- Fixed half of the hinge that joins a spray drone's folding arm to its frame.
- Datum: hinge axis is z, z = 0 at mid-height. The frame beam's outer face is the plane y = 40.
- The beam runs 18° off x, toward +z. Measured along it from the axis: M6 threads at 20 and 50, 8 mm dowels at 35, all 18 to each side. The dowels stand 7.9 out.
- The arm's root is 60 high over its bushes, with a nose of R22, on an 8 mm bolt of 78 grip. It points to 222.5° when open and folds on by 134°.
- The lock lever, equally high, turns on a like bolt at x -32.8, y 26.9.
- The open arm's tail lands on y = 24, between x -9 and -22.
- Leads pass the beam side through a seal 16.5 wide and 30 high, from x -22 to -5.5.
- A 12 mm hose lies along the beam, 5 off its centreline toward +z; its strap's M3 screw is 26 along, 7 off the other way.
- Load: 370 N upward, 655 out along the arm.
- Outdoors, with pesticide. 800 a year.

The load bends the hinge with 370 N x 0.655 m = 242 N m. I put an ear at each end of the bolt's 78 mm grip and leave 60.2 between them for root and lever. The ears are then 8.9 thick and 69 apart between centres, so each takes 3.5 kN, or 3.5 kN / (8 x 8.9) = 49 MPa in the bolt's hole. 6061-T6 bears that easily.

It is milled from four sides, and both ears are reamed in line so that the bolts run true. A 10 mm web lies on the beam, with close 6.2 holes for the screws and reamed ones for the dowels, which take the twist.

Between the ears the web is stepped up to y = 24 as the arm's stop. The stop is notched 30 high for the leads, and the web is open behind the lever. A groove 14 wide and 7 deep keeps the hose out of the folded arm's way. Where the ears run into the web, the corner has a 10.5 radius.

CAD program (build123d, mm):

```python
"""Left fork."""

from math import atan2, cos, degrees, hypot, radians, sin, tan
from build123d import *

PIVOT_OUT, HINGE_TILT = 40, 18
ARM_ANGLE = 222.5
FORK_H, FORK_GAP, EAR_R, EAR_FILLET = 78, 60.2, 24, 10.5
WEB_T, STOP_Y, STOP_X, NOTCH_X, NOTCH_H = 10, 24, -22, -5.5, 30
FLANGE_L, FORK_SCREW_X, FORK_SCREW_Z, FORK_SCREW_FIT = 60, (20, 50), 18, 6.2
DOWEL_X = 35
DOWEL_D = 8
HOSE_GROOVE, HOSE_GROOVE_Z = (14, 7), 5  # the hose's way behind the folded arm
STRAP_X = 26
STRAP_SCREW = 12
PIN_D = 8
PIN_LEAD_IN = 0.4
LOCK_Y = -42
LEVER_X = 6
PITCH = {3: 0.5, 4: 0.7, 5: 0.8, 6: 1, 12: 1.25}
Y = Vector(0, 1, 0)
Z = Vector(0, 0, 1)
BOTH = (-1, 1)


def outline(corners):
    """A face through corners (x, y), or (x, y, radius) where a corner is round."""
    points, runs = [Vector(c[0], c[1]) for c in corners], []
    for k, (p, c) in enumerate(zip(points, corners)):
        a, b = (points[k - 1] - p).normalized(), (points[(k + 1) % len(points)] - p).normalized()
        half, r = radians(a.get_angle(b)) / 2, c[2] if len(c) > 2 else 0
        runs.append((p + a * (r / tan(half)), p + (a + b).normalized() * (r / sin(half) - r), p + b * (r / tan(half))) if r else (p,))
    edges = []
    for run, after in zip(runs, runs[1:] + runs[:1]):
        edges += [Edge.make_three_point_arc(*run)] if len(run) > 1 else []
        edges += [Edge.make_line(run[-1], after[0])] if (run[-1] - after[0]).length > 1e-6 else []
    face = Face(Wire(edges))
    return face if face.normal_at().Z > 0 else -face


def oblong(x0, x1, y0, y1, r=0):
    return outline([(x0, y0, r), (x1, y0, r), (x1, y1, r), (x0, y1, r)])


def polar(r, angle):
    return r * cos(radians(angle)), r * sin(radians(angle))


def swung(x, y, angle):
    return polar(hypot(x, y), degrees(atan2(y, x)) + angle)


def pad(face, a, b, on=Plane.XY):
    extrude(on.offset(a) * face, amount=b - a, dir=on.z_dir)


def pocket(face, a, b, on=Plane.XY):
    extrude(on.offset(a) * face, amount=b - a, dir=on.z_dir, mode=Mode.SUBTRACT)


def hole(at, along, d, depth):
    return {"at": Vector(at), "along": Vector(along), "d": d, "depth": depth}


def tapped(at, along, size, depth, through=False):
    return {**hole(at, along, round(size - PITCH[size], 1), depth + (0 if through else 3 * PITCH[size])), "tap": size, "tap_depth": depth}


def sunk(holes, lead_in=PIN_LEAD_IN):
    """The same holes, each with a chamfer at its mouth."""
    return [{**h, "countersink": h["d"] + 2 * lead_in} for h in holes]


def drill(holes):
    """Threads are plain, at their major diameter."""
    for sizes in (("d", "depth"), ("tap", "tap_depth")):
        tools = [Solid.make_cylinder(h[sizes[0]] / 2, h[sizes[1]] + 0.5, Plane(h["at"] - h["along"] * 0.5, z_dir=h["along"])) for h in holes if sizes[0] in h]
        if tools:
            add(tools, mode=Mode.SUBTRACT)
    for h in holes:
        if "countersink" in h:
            add(Solid.make_cone(h["countersink"] / 2, h["d"] / 4, h["countersink"] / 2 - h["d"] / 4, Plane(h["at"], z_dir=h["along"])), mode=Mode.SUBTRACT)


WEB_Y = PIVOT_OUT - WEB_T
LEVER_PIVOT = swung(LEVER_X, LOCK_Y, ARM_ANGLE)
FORK_SCREWS = [swung(x, z * FORK_SCREW_Z, HINGE_TILT) for x in FORK_SCREW_X for z in BOTH]
FORK_DOWELS = [swung(DOWEL_X, z * FORK_SCREW_Z, HINGE_TILT) for z in BOTH]
FORK_BACK, FORK_END = -58, swung(FLANGE_L, -24, HINGE_TILT)
FORK_PLAN = [(FORK_END[0], PIVOT_OUT), (-44, PIVOT_OUT, 12), (FORK_BACK, 12, 12), (-15, -EAR_R, EAR_R), (EAR_R, -EAR_R, EAR_R), (EAR_R, WEB_Y, EAR_FILLET), (FORK_END[0], WEB_Y)]
FORK_PINS = sunk([hole((x, y, FORK_H / 2), -Z, PIN_D, FORK_H) for x, y in ((0, 0), LEVER_PIVOT)])
FORK_MOUTHS = sunk([hole((x, y, -FORK_H / 2), Z, PIN_D, 1) for x, y in ((0, 0), LEVER_PIVOT)])
FORK_GROOVE = [(*swung(x, HOSE_GROOVE_Z + z * HOSE_GROOVE[0] / 2, HINGE_TILT), 6.5) for x, z in ((-14, -1), (FLANGE_L + 14, -1), (FLANGE_L + 14, 1), (-14, 1))]
FORK_WEB = oblong(NOTCH_X, FORK_END[0] + 12, -FORK_GAP / 2, FORK_GAP / 2, 8.5)
FORK_WINDOWS = [oblong(FORK_BACK - 20, STOP_X, -FORK_GAP / 2, FORK_GAP / 2, 3.5), oblong(FORK_BACK, NOTCH_X, -NOTCH_H / 2, NOTCH_H / 2, 3.5)]
FORK_SIDE = [(FORK_BACK, -FORK_H / 2), (36, -FORK_H / 2), (*FORK_END, 6), (50, FORK_H / 2, 3), (FORK_BACK, FORK_H / 2)]


def fork_dowels(hand):
    return sunk([hole((x, PIVOT_OUT, hand * z), -Y, DOWEL_D, WEB_T + EAR_FILLET) for x, z in FORK_DOWELS])


def strap_hole(hand):
    x, z = swung(STRAP_X, HOSE_GROOVE_Z - STRAP_SCREW, HINGE_TILT)
    return tapped((x, WEB_Y, hand * z), Y, 3, WEB_T, through=True)


with BuildPart() as fork:
    pad(outline(FORK_PLAN), -FORK_H / 2, FORK_H / 2)
    extrude(Plane.XZ * outline(FORK_SIDE), amount=2 * PIVOT_OUT, both=True, mode=Mode.INTERSECT)
    # the room between the ears, down to the stop and to the web
    pocket(oblong(FORK_BACK - 1, FORK_END[0], -EAR_R - 1, STOP_Y), -FORK_GAP / 2, FORK_GAP / 2)
    pocket(FORK_WEB, 0, -WEB_Y, Plane.XZ)
    pocket(outline(FORK_GROOVE), 0, -WEB_Y - HOSE_GROOVE[1], Plane.XZ)
    # open behind the lever, and notched for the leads
    for window in FORK_WINDOWS:
        pocket(window, 0, -PIVOT_OUT, Plane.XZ)
    drill([*FORK_PINS, *FORK_MOUTHS, *fork_dowels(1), strap_hole(1)])
    drill([hole((x, PIVOT_OUT, z), -Y, FORK_SCREW_FIT, WEB_T + 1) for x, z in FORK_SCREWS])

result = fork.part
```
